The landing leg of a heavy drone ends in a bare carbon tube, 40 mm outside and 30 mm inside, leaning 37° from upright. We need the piece that turns this end into a level foot.

Datum: the centre of the foot's underside, where a 3 mm rubber sole will be bonded. The tube's axis passes through this point, and its square-cut end is 38.6 mm away along the axis.

In a hard landing the ground pushes straight up with 2060 N. Ground may be soft, wet or stony. The foot stays on the leg for good. Make 48 a year.

A level pad has to flow into a stem that leans 37°. That shape is awkward to machine and 48 a year don't pay for a mould, so I print it in aluminium AlSi10Mg and have it anodised, to stand wet ground.

The pad is 70 mm across with a 4 mm rim. At 2060 N it presses the ground with 0.54 MPa. From there the body narrows to a 42 mm neck, which covers the tube's end and takes the thrust on it.

A plug 29.6 mm across goes 40 mm into the tube, with 0.2 mm all round for glue. The load passes 23 mm beside the neck's centre: 2060 N × 23.2 mm = 48 N m, or 19 MPa in the plug, which printed PA12 would bear at less than half the weight. That is so only while the pad stands evenly. A stone under its edge, on the side away from the stem, puts the load 35 mm further out: 2060 N × 58.2 mm = 120 N m, or 48 MPa, which is all that printed PA12 can bear: a plug of it can snap there. AlSi10Mg yields above 200 MPa, over four times that stress. It makes the foot nearly three times as heavy, 0.27 kg. Bare aluminium corrodes against carbon in the wet, which is the other reason to anodise the foot, and the glue covers the tube's cut end as well as the plug.

A 12 mm bore, 50 mm deep, hollows the plug and the top of the neck. It saves powder and weight where the bending stress is low.

The model, in CadQuery:

```python
"""Foot. Printed in aluminium AlSi10Mg and anodised."""

import math
import cadquery as cq

ARM_Z = 668
DEPTH = 96
FLOOR_Z = ARM_Z - DEPTH / 2
LEG_LEAN = 37
LEG_BORE = 30
LEG_END = 734
FOOT_D, FOOT_RIM, FOOT_NECK, FOOT_PLUG, FOOT_BORE, SOLE_T = 70, 4, 42, 40, 12, 3

LEG_WAY = cq.Vector(math.sin(math.radians(LEG_LEAN)), 0, -math.cos(math.radians(LEG_LEAN)))


def polar_up(degrees):
    """The upright, leant toward +x."""
    return math.sin(math.radians(degrees)), 0, math.cos(math.radians(degrees))


rise = (FLOOR_Z - SOLE_T) / -LEG_WAY.z - LEG_END
neck, waist = (
    cq.Plane(origin=LEG_WAY * (-rise * share), xDir=(0, 1, 0), normal=polar_up(-LEG_LEAN * share))
    for share in (1, 0.5)
)
rim = cq.Plane(origin=(0, 0, FOOT_RIM), xDir=(0, 1, 0), normal=(0, 0, 1))

sections = [
    cq.Workplane(plane).circle(d / 2).val()
    for plane, d in ((rim, FOOT_D), (waist, FOOT_NECK + 8), (neck, FOOT_NECK))
]
foot = cq.Workplane(obj=cq.Solid.makeLoft(sections)).faces("<Z").extrude(-FOOT_RIM)

# glue round it and on the tube's cut end keeps the aluminium from the carbon
plug = cq.Workplane(neck).circle(LEG_BORE / 2 - 0.2).extrude(FOOT_PLUG).faces(">Z").chamfer(1)
bore = cq.Workplane(neck).workplane(offset=-10).circle(FOOT_BORE / 2).extrude(FOOT_PLUG + 10)

result = foot.union(plug).cut(bore)
```
